When a tracked robot drives into a post, this piece should touch it before the lamps do. It sits on the flat, upright nose of the hull, a 3 mm steel sheet with two 6.6 mm holes, 80 mm to each side of the middle; take their height as the datum.

Two lamps, 15 mm across, stand 11 mm out from the nose, 25 mm above the datum and 92 mm to each side. The edge of the hull's cover hangs down to 15 mm above the datum and stands 6 mm out. The tracks run 165 mm to each side. With its tracks slipping, the 104 kg robot pushes with about 700 N. The piece stands in rain and mud, and 10 are needed a year.

A solid bar of 6061-T6 is enough: its whole back lies on the nose, so the 700 N passes straight through it and hardly bends it. It is sawn from flat bar and needs no paint against the weather.

It stands 26 mm out, 15 mm further than the lamps. At 20 mm high it ends 5 mm below the cover's edge, so the cover still lifts off. Its length of 216 mm reaches past both lamps and stays well clear of the tracks. The ends are mitred by 15°, so a post that meets a corner slides off more easily.

Two blind M6 threads in the back, 14 mm deep, take screws from inside the hull. The front face stays closed, with no screw heads to be struck.

The model, in CadQuery:

```python
"""Bumper bar. z = 0 lies on the nose."""

import math
import cadquery as cq

PITCH = {2.5: 0.45, 3: 0.5, 4: 0.7, 5: 0.8, 6: 1, 8: 1.25, 12: 1.75}  # coarse threads
BLIND = {2.5: (7, 8.5), 3: (7.5, 9.5), 4: (9, 12), 6: (14, 18)}  # blind threads: tapped and drilled depth
BAR = (216, 26, 20)
BAR_SCREWS = (-80, 80)


def tapped(spots, d, z, way, depths=None):
    """Blind tapped holes from the face z, along way (1 or -1), with the tap drill's rest and point."""
    core, (deep, drilled) = round((d - PITCH[d]) * 20) / 20, depths or BLIND[d]
    hole = (
        cq.Workplane("XZ")
        .polyline([
            (0, z),
            (d / 2, z),
            (d / 2, z + way * deep),
            (core / 2, z + way * deep),
            (core / 2, z + way * drilled),
            (0, z + way * (drilled + 0.18 * core)),
        ])
        .close()
        .revolve(360, (0, 0), (0, 1))
        .val()
    )
    return cq.Workplane("XY").pushPoints(spots).eachpoint(lambda loc: hole.moved(loc))


BAR_MITRE = 15

long, out, high = BAR
mitre = out * math.tan(math.radians(BAR_MITRE))
bar = (
    cq.Workplane("XZ")
    .polyline([(-long / 2 + mitre, out), (-long / 2, 0), (long / 2, 0), (long / 2 - mitre, out)])
    .close()
    .extrude(high / 2, both=True)
    .cut(tapped([(x, 0) for x in BAR_SCREWS], 6, 0, 1))
)

result = bar
```
